We need the lower half of a flooded vehicle's tapering tail skin, 12 a year. Stations are mm aft of the nose, angles from the keel.

Hull lines, outside: radius 160 back to station 4000, then a lengthwise arc of radius 2260 down to radius 92 at station 4550, where the skin ends open. The upper half meets it at the hull's mid-height and stops 0.4 short of that plane. A ring lip stands ahead at station 3413.

It is carried by aluminium ribs at 3665 and 3895, with M5 threads at ±60°, and by a bulkhead at 4270, with threads at ±45°. All three stand 6.1 mm inside the hull lines. The M5 screws have flanged heads, 11.8 across and 2.75 high. The bulkhead is 20 thick and closed at the keel, up to 105 below the hull's axis.

Blocks of flotation foam are glued inside the skin and fill the frame's bays. The front one starts 0.1 behind the ring's back face, which is at station 3445.

The skin rests on cradle rollers, floods and drains at every launch, and may warm 30 K more than when it was fitted.

The taper curves both ways, so flat sheet can't simply be bent to it. I form ABS over a plug, which is cheap enough for a dozen a year, and then drill it in a jig. The wall is 6 mm, which fills the room outside the frame with 0.1 mm to spare.

The half shell starts at station 3414.8, 1.8 mm behind the ring lip. It is fixed at the rib at 3895 by two close holes. From there to the front edge ABS outgrows the frame by 67 × 10⁻⁶ × 30 × 480 = 1.0 mm, less than the gap. The other four holes are 8.5 mm and let it slide. The foam glued inside must slide with it: at the ring's back face the skin moves 67 × 10⁻⁶ × 30 × 450 = 0.9 mm, and a block that fills its bay has only 0.1 mm there and would jam. So I ask the foam's designer to make each block between ring and bulkhead 1 mm shorter, at the end that faces away from station 3895. The front one then has 1.1 mm.

All six screw heads lie in seats 16 across and 3 deep, so the rollers don't catch them. Each long edge stops 0.4 mm short of mid-height. Four 25 mm holes along the keel drain the tail as far as the bulkhead, at stations 3642, 3872, 3960 and 4120. Behind the bulkhead the skin rises toward its open end, so about 31 mm of water would stay in there. A fifth 25 mm hole on the keel at station 4295, close behind the bulkhead, lets it out. The model below doesn't include the foam blocks.

CAD program (build123d, mm):

```python
"""Tail belly, drawn keel up: +Y points to the keel, and Z runs aft from the front edge at station 3414.8."""

import math
from typing import NamedTuple
from build123d import *

HULL_R = 160
WALL = 6
JOINTS = (365, 1610, 3400)
LIP = 13  # of each joint ring, between joint face and shell
END_GAP = 1.8
SHELL_HOLE, SHELL_SEAT_D, SHELL_SEAT_DEPTH = 8.5, 16, 3  # the long shells slide under their screws' flanges
TAIL_SEAM = 0.4
NOSE_FLANK_R = 930
NOSE_FULL = 370
TAIL_FROM, TAPER_FROM, TAIL_TO, TAPER_R = JOINTS[2] + LIP + END_GAP, 4000, 4550, 2260
HORN_CLOCK = 60
TAIL_RIBS = (3665, 3895)
FILL_PORT_AT = 4120
BULKHEAD_AT, BULKHEAD_T = 4260, 20
Z = Vector(0, 0, 1)
PLAN = Plane.ZX
PITCH = {3: 0.5, 4: 0.7, 5: 0.8, 6: 1, 8: 1.25, 10: 1.5, 12: 1.5, 14: 1.5, 16: 1.5, 20: 1.5, 24: 1.5}
CLEAR = {3: 3.4, 4: 4.5, 5: 5.5, 6: 6.6, 8: 9}


class Bore(NamedTuple):
    """A hole from its mouth into the metal. kind: drill, flat, ream or tap; sink: a countersink's diameter; seat: a counterbore's diameter and depth."""

    at: Vector
    way: Vector
    d: float
    depth: float
    kind: str = "drill"
    through: bool = True
    sink: float = 0
    seat: tuple = (0, 0)

    @property
    def core(self):
        return round(self.d - PITCH[self.d] + 0.01, 1) if self.kind == "tap" else self.d

    @property
    def drilled(self):
        return self.depth + (2 * PITCH[self.d] if self.kind == "tap" and not self.through else 0)


def bore_tool(hole):
    r, core, lead = hole.d / 2, hole.core / 2, 1
    if hole.sink:
        side = [(hole.sink / 2 + lead, -lead), (r, hole.sink / 2 - r)]
    elif hole.seat[0]:
        side = [(hole.seat[0] / 2, -lead), (hole.seat[0] / 2, hole.seat[1]), (r, hole.seat[1])]
    else:
        side = [(r, -lead)]
    side.append((r, hole.depth + lead * hole.through))
    if hole.drilled > hole.depth:
        side += [(core, hole.depth), (core, hole.drilled)]
    point = 0 if hole.through or hole.kind == "flat" else 0.6 * core
    return Plane(hole.at, z_dir=hole.way) * Solid.revolve(section((0, -lead), *side, (0, side[-1][1] + point)), 360, Axis.Z)


def drill(holes):
    add([bore_tool(hole) for hole in holes], mode=Mode.SUBTRACT)


def outline(*corners):
    """A flat face through (u, v) or (u, v, corner radius); a bare number between two corners is the radius of an arc that joins them."""
    points = [c for c in corners if isinstance(c, tuple)]
    arcs = {corners[k - 1]: c for k, c in enumerate(corners) if not isinstance(c, tuple)}
    with BuildSketch() as flat:
        with BuildLine():
            for a, b in zip(points, points[1:] + points[:1]):
                RadiusArc(a[:2], b[:2], arcs[a]) if a in arcs else Line(a[:2], b[:2])
        make_face()
        for u, v, radius in (p for p in points if len(p) == 3):
            fillet(flat.vertices().sort_by_distance((u, v))[0], radius)
    face = flat.face()
    return face if face.normal_at().Z > 0 else -face


def section(*corners):
    """Half the section of a turned piece, as (radius, z)."""
    return Plane.XZ * outline(*corners)


def oblong(us, vs, corner=0):
    return outline(*((u, v, corner)[: 3 if corner else 2] for u, v in ((us[0], vs[0]), (us[1], vs[0]), (us[1], vs[1]), (us[0], vs[1]))))


def radial(clock):
    return Vector(math.sin(math.radians(clock)), math.cos(math.radians(clock)), 0)


def both(*values):
    return [side * v for v in values for side in (1, -1)]


def skin_arc(station):
    """Radius of the hull's lengthwise curve at a station, and how far along that curve the station lies."""
    return (NOSE_FLANK_R, station - NOSE_FULL) if station < NOSE_FULL else (TAPER_R, max(station - TAPER_FROM, 0))


def skin_r(station, under=0):
    curve, run = skin_arc(station)
    return HULL_R - curve + math.sqrt((curve - under) ** 2 - run**2)


def skin_hole(station, clock, origin, d, depth=WALL, under=0, **more):
    """A hole square to the hull's surface, in a piece whose origin lies at another station."""
    curve, run = skin_arc(station)
    out = radial(clock) * math.sqrt(1 - (run / curve) ** 2) + Z * (run / curve)
    return Bore(radial(clock) * skin_r(station) + Z * (station - origin) - out * under, -out, d, depth, **more)


def sliding_screws(stations, clocks, origin, fixed):
    """A long shell is located at the fixed stations, and is free to grow from there."""
    return [skin_hole(s, c, origin, CLEAR[5] if s in fixed else SHELL_HOLE, seat=(SHELL_SEAT_D, SHELL_SEAT_DEPTH)) for s in stations for c in clocks]


def tail_section(under, past=0):
    r, end = HULL_R - under, TAIL_TO + past
    return section((0, -past), (r, -past), (r, TAPER_FROM - TAIL_FROM), under - TAPER_R, (skin_r(end, under), end - TAIL_FROM), (0, end - TAIL_FROM))


BULKHEAD_MID = BULKHEAD_AT + BULKHEAD_T / 2
TAIL_COVER_HOLES = sliding_screws(TAIL_RIBS, both(HORN_CLOCK), TAIL_FROM, TAIL_RIBS[1:]) + sliding_screws([BULKHEAD_MID], both(45), TAIL_FROM, ())
TAIL_BELLY_HOLES = TAIL_COVER_HOLES + [skin_hole(s, 0, TAIL_FROM, 25) for s in (3642, 3872, 3960, FILL_PORT_AT, BULKHEAD_AT + BULKHEAD_T + 15)]  # drains, the last one behind the bulkhead
holes = TAIL_BELLY_HOLES
openings = None

with BuildPart() as half:
    revolve(tail_section(0), Axis.Z, 180)
    revolve(tail_section(WALL, 1), Axis.Z, 180, mode=Mode.SUBTRACT)
    extrude(PLAN * oblong((-1, TAIL_TO - TAIL_FROM + 1), both(HULL_R + 1)), TAIL_SEAM, both=True, mode=Mode.SUBTRACT)
    if openings:
        extrude(PLAN * openings, HULL_R + 1, mode=Mode.SUBTRACT)
    drill(holes)

result = half.part
```
